I need the plate that moves up and down in a soldering head and carries the turning unit for the irons. Moving weight is about 41 N, at up to 400 mm/s. Heights are from the plate's lower end; left and right are from the rail's centre line.

- Two rail blocks, 32 wide, at heights 22 and 65, each with M3 threads 20 apart in height and 25 across, 4 deep.
- Turning unit: 36 wide, axis 9.5 left, four M3 screws from the front at heights 11 and 19, 13.5 either side of its axis.
- Its home switch: M3 at 35.75, 9 either side of that axis.
- Belt arm: M3 at 65 and 84, 18.5 left. The belt clamp stands from 25.2 left outward, above height 61.5.
- Switch vane: M3 at 73 and 83, 6.5 left.
- Balance spring: M4 post from the right edge at height 47, 4 mm in front of the blocks' faces.
- Rubber stops above and below, faces 175 apart; travel 80, with 3 mm spare at each end.

200 a year.

The stops fix the length: 175 − 80 − 2 × 3 = 89 mm. The plate's own ends meet the buffers, so it needs no separate stop pieces.

It is 10 mm thick, milled from 6061-T6 plate and anodised. That thickness lets the eight M3 block screws sink 5 mm, so their heads stay below the face on which the turning unit sits, with 5 mm left under them. An M3 × 8 screw then enters the block by 3 mm of its 4. It also leaves room for the spring post's M4 thread in the right edge.

The right edge lies 17 mm from the rail's line and just covers the blocks. On the left the plate reaches 27.5 mm, level with the turning unit's side. Higher up it steps in to 22.5 mm, which clears the belt clamp by 2.7 mm; a 7 mm radius in the corner suits the cutter. The remaining M3 threads go right through, so they can be drilled and tapped from one side.

CAD program (build123d, mm):

```python
"""Z slide.
x runs up from 9 mm above the lower end, y to the left from the turning unit's axis (the rail's line is at y = -9.5),
z forward from the blocks' faces."""

import math
from collections import defaultdict, namedtuple
from build123d import *

PITCH = {2: 0.4, 3: 0.5, 4: 0.7, 5: 0.8, 6: 1, 8: 1.25}  # ISO metric, coarse
CLEAR = {2: 2.4, 3: 3.4, 4: 4.5, 5: 5.5, 6: 6.6, 8: 9}  # ISO 273, medium
RECESS = {3: 6.2, 4: 7.8, 5: 9.5, 6: 11}  # counterbores for ISO 4762 heads
THIN = 1.5
PY = (0, 1, 0)
PZ = (0, 0, 1)
NZ = (0, 0, -1)
CUT = Mode.SUBTRACT


def grid(firsts, seconds):
    return [(a, b) for a in firsts for b in seconds]


def pair(half, middle=0):
    return [middle - half, middle + half]


Guide = namedtuple("Guide", "w h waist pitch screw sink top gap block_w block_l steel_l along across deep")
GUIDE_15_LOW = Guide(15, 10, 12.6, 40, 3, 4.5, 16, 4, 32, 42.1, 26.7, 20, 25, 4)
SENSOR_EARS = pair(9)
FLAG_HOLES = (5, 15)
Z_RAIL_Y = -9.5
Z_BLOCKS = (13, 56)
SLIDE_X, SLIDE_Y, SLIDE_T = (-9, 80), (-26.5, 18), 10
ARM_SCREWS = grid((56, 75), [9])
Z_FLAG = (59, -3)
SPRING_Z = 20
SPRING_PINS = (38, 178)
R_HIGH = 30
R_SCREWS = grid(pair(13.5), pair(4, R_HIGH / 2))
RING_H = 5


def at_z(z, spots):
    return [(x, y, z) for x, y in spots]


def about(centres, spots):
    return [(a + u, b + v) for a, b in centres for u, v in spots]


def rods(points, way, d, length, mode=Mode.ADD):
    add([Solid.make_cylinder(d / 2, length, Plane(p, z_dir=way)) for p in points], mode=mode)


def holes(points, way, d, depth):
    rods(points, way, d, depth, CUT)


def outline(corners, radius=0):
    """A sketch through corners (u, v) or (u, v, radius)."""
    with BuildSketch() as sketch:
        ring = [c[:2] for c in corners]
        area = sum(a[0] * b[1] - a[1] * b[0] for a, b in zip(ring, ring[1:] + ring[:1]))
        Polygon(*(ring if area > 0 else ring[::-1]), align=None)
        rounds = defaultdict(list)
        for c in corners:
            rounds[c[2] if len(c) > 2 else radius].append(c[:2])
        for r, spots in rounds.items():
            if r:
                fillet([v for v in sketch.vertices() if any(math.dist((v.X, v.Y), s) < 1e-6 for s in spots)], r)
    return sketch.sketch


def along_z(sketch, zs, mode=Mode.ADD):
    """Extrudes a sketch in (x, y)."""
    extrude(Plane.XY.offset(zs[0]) * sketch, zs[1] - zs[0], dir=PZ, mode=mode)


def turned(profile, points=((0, 0, 0),), way=PZ, mode=Mode.ADD):
    """Revolves a profile of (diameter, length) about an axis through each point."""
    solid = Solid.revolve(Face(Wire.make_polygon([(d / 2, 0, z) for d, z in profile])), 360, Axis.Z)
    add([solid.moved(Plane(p, z_dir=way).location) for p in points], mode=mode)


def tapped(points, way, m, depth):
    """Blind threads, with the tap drill three pitches deeper."""
    core, end = m - PITCH[m], depth + 3 * PITCH[m]
    turned([(0, 0), (m, 0), (m, depth), (core, depth), (core, end), (0, end + 0.3 * core)], points, way, CUT)


def counterbored(points, way, m, depth, sink):
    holes(points, way, CLEAR[m], depth)
    holes(points, way, RECESS[m], sink)


def block_holes(guide, centres):
    return about(centres, grid(pair(guide.along / 2), pair(guide.across / 2)))


(x0, x1), (y0, y1) = SLIDE_X, SLIDE_Y
with BuildPart() as slide:
    along_z(outline([(x0, y0), (x1, y0), (x1, y1 - 5), (45, y1 - 5, 7), (38, y1), (x0, y1)]), (0, SLIDE_T))
    counterbored(at_z(SLIDE_T, block_holes(GUIDE_15_LOW, grid(Z_BLOCKS, [Z_RAIL_Y]))), NZ, 3, SLIDE_T, 5)
    threads = [(x0 + z, y) for y, z in R_SCREWS] + grid([x0 + R_HIGH + RING_H + THIN / 2], SENSOR_EARS) + ARM_SCREWS + about([Z_FLAG], grid(FLAG_HOLES, [0]))
    holes(at_z(0, threads), PZ, 3, SLIDE_T)
    tapped([(SPRING_PINS[0], y0, SPRING_Z - GUIDE_15_LOW.top)], PY, 4, 9)

result = slide.part
```
